- Function: the large wheel of the first gear stage that turns a robot's forearm.
- Datum: the shoulder of the shaft that carries it.
- Shaft: a 29.04 mm seat, 28 mm long, with a 12 mm hole through it and a key of 8 × 7 × 16 mm. A bearing's inner ring follows at 28 mm, and that bearing's housing starts at 30 mm.
- Motor pinion: 15 teeth, module 1.25, 20°, profile shift +0.3. Its teeth run from −1 to 27 mm, at a centre distance of 101.875 mm.
- A larger gear turns close beside the wheel; its side face is at −3 mm.
- Torque: 177 Nm lasting, 420 Nm peak, both ways, at up to 180 rpm.
- Gear oil, 5 to 50 °C.
- 1,500 a year.

Centre distance and module leave 163 teeth for the pair, so this wheel has 148. Its shift of −0.3 balances the pinion's. The tip diameter is 186.75 mm.

At peak the teeth carry 420 / 0.0925 = 4.5 kN. I make them 24 mm wide in 16MnCr5: turned, hobbed and case-hardened, with flanks and bore ground afterwards to remove the distortion.

A 44 mm hub stands out 2 mm on each side. It fills the 28 mm seat and keeps the teeth 5 mm from the neighbouring gear and 4 mm from the bearing's housing.

The bore is 29 mm, so the wheel sits with 0.04 mm of interference. That presses with about 117 MPa and holds some 440 Nm at a friction of 0.12, just above the peak. The keyway is broached right through; the short key alone could not carry the peak torque.

A 38 mm hub would be too thin where it stands out over the keyway: 1.2 mm, and under 0.8 mm at the keyway's corners. So thin a bridge hardens almost through and can crack when the wheel is shrunk on, and its splinters would fall among the gears. At 44 mm, both ends of the hub keep 3.8 mm at the corners.

The part in CadQuery (millimetres):

```python
"""Axis 4 wheel."""

import math
import cadquery as cq


class Gear:
    """Ground spur teeth. slope: the pressure angle. thinned: what a tooth gives to the backlash."""

    def __init__(self, module, teeth, shift=0, slope=20, thinned=0.05):
        self.module = module
        self.teeth = teeth
        self.shift = shift
        self.slope = slope
        self.thinned = thinned

    @property
    def tip(self):
        return round(self.module * (self.teeth + 2 + 2 * self.shift), 2)


class Turned:
    """A turned piece from z = 0 upward: (diameter, length) of each step, outside and inside."""

    def __init__(self, outside, inside=(), edge=0.4):
        self.outside = outside
        self.inside = inside
        self.edge = edge


MESH_4A = Gear(1.25, 15, 0.3), Gear(1.25, 148, -0.3)
WHEEL_4_SEAT = 29
KEY, KEY_DEPTHS = (8, 7, 16), (4, 3.3)  # DIN 6885 A; in the shaft and in the hub
WHEEL_4 = Turned(((44, 2), (MESH_4A[1].tip, 24), (44, 2)), ((WHEEL_4_SEAT, 28),))  # the hub's ends keep 3.8 mm over the keyway's corners


def polar(r, turn):
    return r * math.cos(math.radians(turn)), r * math.sin(math.radians(turn))


def teeth(gear, z):
    """The outline of involute teeth at height z, of which one points along +x."""
    m, count, slope = gear.module, gear.teeth, math.radians(gear.slope)
    pitch = m * count / 2
    base, root, tip = pitch * math.cos(slope), pitch - m * (1.25 - gear.shift), gear.tip / 2
    half = (m * (math.pi / 2 + 2 * gear.shift * math.tan(slope)) - gear.thinned) / (2 * pitch) + math.tan(slope) - slope

    def flank(k, r, hand):
        roll = math.acos(min(base / r, 1))
        return polar(r, 360 * k / count + hand * math.degrees(half - math.tan(roll) + roll))

    middle = (root + tip) / 2
    outline = cq.Workplane("XY", origin=(0, 0, z)).moveTo(*flank(0, root, -1))
    for k in range(count):
        if k:
            outline = outline.lineTo(*flank(k, root, -1))
        outline = (
            outline
            .threePointArc(flank(k, middle, -1), flank(k, tip, -1))
            .threePointArc(flank(k, tip, 0), flank(k, tip, 1))
            .threePointArc(flank(k, middle, 1), flank(k, root, 1))
        )
    return outline.close()


def keyway_top(wheel):
    return wheel.inside[0][0] / 2 + KEY_DEPTHS[1]


def keyed_wheel(wheel, gear):
    (hub, start), (_, width), _ = wheel.outside
    bore, length = wheel.inside[0]
    keyway = cq.Workplane("XY").box(keyway_top(wheel), KEY[0], length, centered=(False, True, False))
    return (
        teeth(gear, start).extrude(width)
        .union(cq.Workplane("XY").circle(hub / 2).extrude(length))
        .cut(cq.Workplane("XY").circle(bore / 2).extrude(length))
        .faces("<Z or >Z").chamfer(wheel.edge)
        .cut(keyway)
    )


result = keyed_wheel(WHEEL_4, MESH_4A[1])
```
